- Closes the outer end of an unmanned aircraft's left wing and rounds it off.
- The wing ends in a square, flat foam face. Its section, measured from the trailing edge: 264 mm long, flat underneath, 28 mm thick at its highest, 20 mm thick at 105 mm, trailing edge 1.5 mm thick.
- The cap is bonded to that face; nothing else holds it.
- After a landing the aircraft may tip over and rest on this end, on grass or gravel.
- It may add up to 20 mm to the span.
- Every gram here slows the aircraft's roll, so keep it light.
- Rain and sun, 0 to 40 °C.
- 60 a year.

Foam would fray on gravel, so the tip is a printed ASA cap. It starts with the wing's own section and is 12 mm deep. Toward its end the section flattens to 45 % of its fullness about the chord and draws in by 6 mm at nose and tail, which leaves no sharp edge to catch.

It is hollow to save mass. At the mouth the wall is 3 mm below and 3 to 6 mm above, enough for a bond line; nose and trailing edge stay solid, where the section is thin or gets knocked.

The hollow decides how it prints. The cap stands on its mouth, and the hollow narrows upward with no side more than 48° from vertical. At 10 mm depth only a slit up to 6 mm wide is left to bridge, so no supports have to be picked out. The end wall is 2 mm.

CAD program (CadQuery, mm):

```python
"""Left tip cap. x runs forward, with the trailing edge at x = -320; y outward from the wing's end face; z up from the flat underside."""

import math
import cadquery as cq

CHORD, TIP_THICK, TIP_LE, TE = 320, 28, -56, 1.5
NOSE_HEIGHT = 0.3
BROW = 19
NOSE_ANGLE = 38
ROOF_ANGLE = 12
CREST_R, ROOF_R, BROW_R, NOSE_R, CHIN_R = 450, 220, 50, 5, 19
TIP_CAP = 12
AILERON_X = -215
AILERON_THICK = 20


def cos(angle):
    return math.cos(math.radians(angle))


def sin(angle):
    return math.sin(math.radians(angle))


def tan(angle):
    return math.tan(math.radians(angle))


def along_y(y):
    """The workplane across the span at y, with the piece's x and z as its axes."""
    return cq.Workplane("XZ", origin=(0, y, 0))


def outline(corners, y):
    """A closed wire through corners (x, z) at a station of the span."""
    return along_y(y).polyline(corners).close().val()


def rounded(corners):
    """Corners (x, z, radius) as a chain of lines and Bezier arcs."""
    points = [cq.Vector(x, z) for x, z, _ in corners]
    chain = [[points[0]]]
    for before, corner, after, (_, _, radius) in zip(points, points[1:], points[2:], corners[1:]):
        back, on = (before - corner).normalized(), (after - corner).normalized()
        turn = 180 - math.degrees(back.getAngle(on))
        reach, handle = radius * tan(turn / 2), radius * (tan(turn / 2) - 4 / 3 * tan(turn / 4))
        arc = [corner + back * reach, corner + back * handle, corner + on * handle, corner + on * reach]
        chain[-1].append(arc[0])
        chain += [arc, [arc[-1]]]
    chain[-1].append(points[-1])
    return [[(p.x, p.y) for p in curve] for curve in chain]


def section(curves, y):
    """The wire of a chain of lines and Bezier curves (x, z), closed by a line, at a station of the span."""
    wire = along_y(y).moveTo(*curves[0][0])
    for points in curves:
        if len(points) == 2:
            wire = wire.lineTo(*points[1])
        else:
            wire = wire.bezier(points[1:], includeCurrent=True)
    return wire.close().val()


def wing_corners(le, thick):
    """From the trailing edge over the top, round the nose and back. Along the wing, only what lies ahead of the aileron's hinge line, at x = AILERON_X, tapers."""
    slope = (AILERON_THICK - TE) / (CHORD + AILERON_X)
    nose_x, nose_z = le + NOSE_R / sin(NOSE_ANGLE) - NOSE_R, NOSE_HEIGHT * thick
    brow_x, brow_z = nose_x - BROW * cos(NOSE_ANGLE), nose_z + BROW * sin(NOSE_ANGLE)
    return [(-CHORD, TE, 0), ((thick - TE) / slope - CHORD, thick, CREST_R), (brow_x - (thick - brow_z) / tan(ROOF_ANGLE), thick, ROOF_R),
            (brow_x, brow_z, BROW_R), (nose_x, nose_z, NOSE_R), (nose_x - nose_z / tan(NOSE_ANGLE), 0, CHIN_R), (-CHORD, 0, 0)]


def aerofoil(le, thick):
    return rounded(wing_corners(le, thick))


def make_left_tip_cap():
    def shrunk(fullness, inset):
        """The tip's section, flattened about its chord and shortened at both ends."""
        def moved(x, z):
            share = (x + CHORD) / (CHORD + TIP_LE)
            chord = TE / 2 + share * (NOSE_HEIGHT * TIP_THICK - TE / 2)
            return x + inset * (1 - 2 * share), z if x == -CHORD else chord + fullness * (z - chord)
        return [[moved(*p) for p in curve] for curve in aerofoil(TIP_LE, TIP_THICK)]

    cap = cq.Solid.makeLoft([section(shrunk(fullness, inset), share * TIP_CAP)
                             for share, fullness, inset in ((0, 1, 0), (0.4, 0.94, 0.6), (0.75, 0.76, 2.5), (1, 0.45, 6))])
    mouth = [(-262, 3), (-78, 3), (-78, 17), (-140, 25), (AILERON_X, 17), (-262, 8.5)]
    ridge = [(-255, 5), (-85, 10), (-85, 10.6), (-140, 14), (AILERON_X, 9), (-255, 5.6)]
    hollow = cq.Solid.makeLoft([outline(mouth, 0), outline(ridge, TIP_CAP - 2)])
    return cq.Workplane(obj=cap).cut(cq.Workplane(obj=hollow))


result = make_left_tip_cap()
```
